- Closes the right side of a bench instrument's housing and lets cooling air in and out. 3,000 a year.
- Datum: front face, seam with the bottom tray, side edge of the top cover.
- Outline to match the cover: 328 long; 45 high at the front, rising at 30 degrees to 138. The tray's side face lies 19 outward.
- Cover screws (3.5 tapping, driven outward), back/up: 20/45, 120/103, 205/128, 295/128.
- Tray screws (3.5 tapping, from below): 45, 175 and 320 back, 11 outward.
- Inside, a steel wall 190 back and a steel plate 75 up divide warm exhaust (above and behind) from intake. Both end 0.5 short of the cover's edge.
- At least 20 cm² open for intake and 20 cm² for exhaust; no opening wider than 4.
- Indoor use, wiped with ethanol.

The panel is a shallow dish with many openings, so I injection mould it in flame-retardant PC-ABS, lying on its rim. The slots then point along the draw and need no slides.

There are two banks of 21 slots each, 3.5 mm wide at 7 mm pitch. The lower bank opens 21 x 3.5 x 34 = 25 cm². In the upper one 19 slots lie behind the steel wall and open 26 cm².

Two 1.5 mm baffles continue the steel wall and plate out to the skin. Without them exhaust would run down inside the panel and back into the intake. The upright one stands between two slots.

Walls are 2.5 mm with 1 degree of draft. Four 7.4 mm bosses reach in to the cover's edge, and three more stand on the seam, each tied to the outer wall by a rib. Those three lie across the draw, so one slide forms them together with the seam.

CAD program (CadQuery, mm):

```python
"""Right panel. It lies on its rim: X runs back, Y up and Z outward.

The front face is at X = -165, the seam at Y = 53 and the cover's edge at Z = -0.2.
"""

import math
import cadquery as cq

cos, tan = (lambda a, f=f: f(math.radians(a)) for f in (math.cos, math.tan))
WALL = 2.5
DRAFT = 1
BIG_BOSS = 7.4
BIG_PILOT = 2.8
WIDTH, FRONT, BACK, TOP, EDGE_R = 256, -165, 163, 191, 3
SEAM = 53
CREST, SLOPE = -4, 30
BROW = TOP - (CREST - FRONT) * tan(SLOPE)
COVER_X = 109
PANEL_X = COVER_X + 0.2
PANEL_DEPTH = WIDTH / 2 - PANEL_X
VENT_W, VENT_PITCH, VENTS, VENT_Y = 3.5, 7, 21, 83
VENT_BANKS = ((63, 97), (131, 170))
LUG_DEPTH = 10
LUGS = [(y, TOP - LUG_DEPTH) for y in (40, 130)] + [(y, BROW + (y - FRONT) * tan(SLOPE) - LUG_DEPTH / cos(SLOPE)) for y in (-145, -45)]
CASE_X, CASE_YS, CASE_BOSS_H = 120, (-120, 10, 155), 12  # screws from below
DUCT_Z = 128


def peg(d, h, draft=0.5):
    """A drafted boss or core pin, d across at its root on z = 0; a negative h hangs it."""
    return cq.Solid.makeCone(d / 2, d / 2 - abs(h) * tan(draft), abs(h), cq.Vector(0, 0, 0), cq.Vector(0, 0, h))


def pegs(points, d, h):
    """The same peg at each point of a workplane."""
    pin = peg(d, h)
    return points.eachpoint(lambda loc: pin.moved(loc), True)


def skyline(inset=0):
    """The upper housing from the side; it runs on below the seam."""
    points = [
        (FRONT + inset, inset - 10),
        (BACK - inset, inset - 10),
        (BACK - inset, TOP - inset),
        (CREST + inset * tan(SLOPE / 2), TOP - inset),
        (FRONT + inset, BROW - inset * tan(45 - SLOPE / 2)),
    ]
    return cq.Sketch().polygon(points + points[:1]).vertices("not <Y").fillet(EDGE_R + 1.5 - inset).reset()


def panel_body(inset=0):
    return (
        cq.Workplane("XY")
        .placeSketch(skyline(inset))
        .extrude(PANEL_DEPTH - inset, taper=DRAFT)
        .faces(">Z")
        .edges()
        .fillet(EDGE_R - inset)
    )


inside, axis = PANEL_DEPTH - WALL, CASE_X - PANEL_X
baffle = VENT_Y - (VENTS / 2 - 2) * VENT_PITCH

below_seam = cq.Workplane("XZ", origin=(0, SEAM, 0)).rect(3 * WIDTH, 3 * WIDTH).extrude(TOP)
panel = panel_body().cut(panel_body(WALL)).cut(below_seam)

for low, high in VENT_BANKS:
    vents = (
        cq.Workplane("XY", origin=(VENT_Y, (low + high) / 2, 0))
        .rarray(VENT_PITCH, 1, VENTS, 1)
        .rect(VENT_W, high - low)
        .extrude(PANEL_DEPTH)
    )
    panel = panel.cut(vents)

# baffles keep exhaust from intake
for x, y, length, width in (
    ((baffle + BACK) / 2 - 1, DUCT_Z - 1, BACK - baffle, 1.5),
    (baffle, (DUCT_Z + TOP) / 2 - 1.5, 1.5, TOP - DUCT_Z),
):
    root = cq.Plane(origin=(x, y, inside + 0.5), xDir=(1, 0, 0), normal=(0, 0, -1))
    panel = panel.union(cq.Workplane(root).rect(length, width).extrude(inside + 0.5, taper=0.5))

lug_roots = cq.Workplane("XY", origin=(0, 0, inside)).pushPoints(LUGS)
lug_tips = cq.Workplane("XY", origin=(0, 0, COVER_X - PANEL_X)).pushPoints(LUGS)
panel = panel.union(pegs(lug_roots, BIG_BOSS, COVER_X - PANEL_X - inside))
panel = panel.cut(pegs(lug_tips, BIG_PILOT, inside))

case_points = [(y, 0) for y in CASE_YS]
case_roots = cq.Workplane("XZ", origin=(0, SEAM + CASE_BOSS_H, axis)).pushPoints(case_points)
case_tips = cq.Workplane("XZ", origin=(0, SEAM, axis)).pushPoints(case_points)
case_ribs = (
    cq.Workplane("XZ", origin=(0, SEAM + CASE_BOSS_H, axis + (inside - axis + 1) / 2))
    .pushPoints(case_points)
    .rect(1.6, inside - axis + 1)
    .extrude(CASE_BOSS_H, taper=0.5)
)
panel = panel.union(pegs(case_roots, BIG_BOSS, CASE_BOSS_H)).union(case_ribs)
panel = panel.cut(pegs(case_tips, BIG_PILOT, -CASE_BOSS_H))

result = panel
```
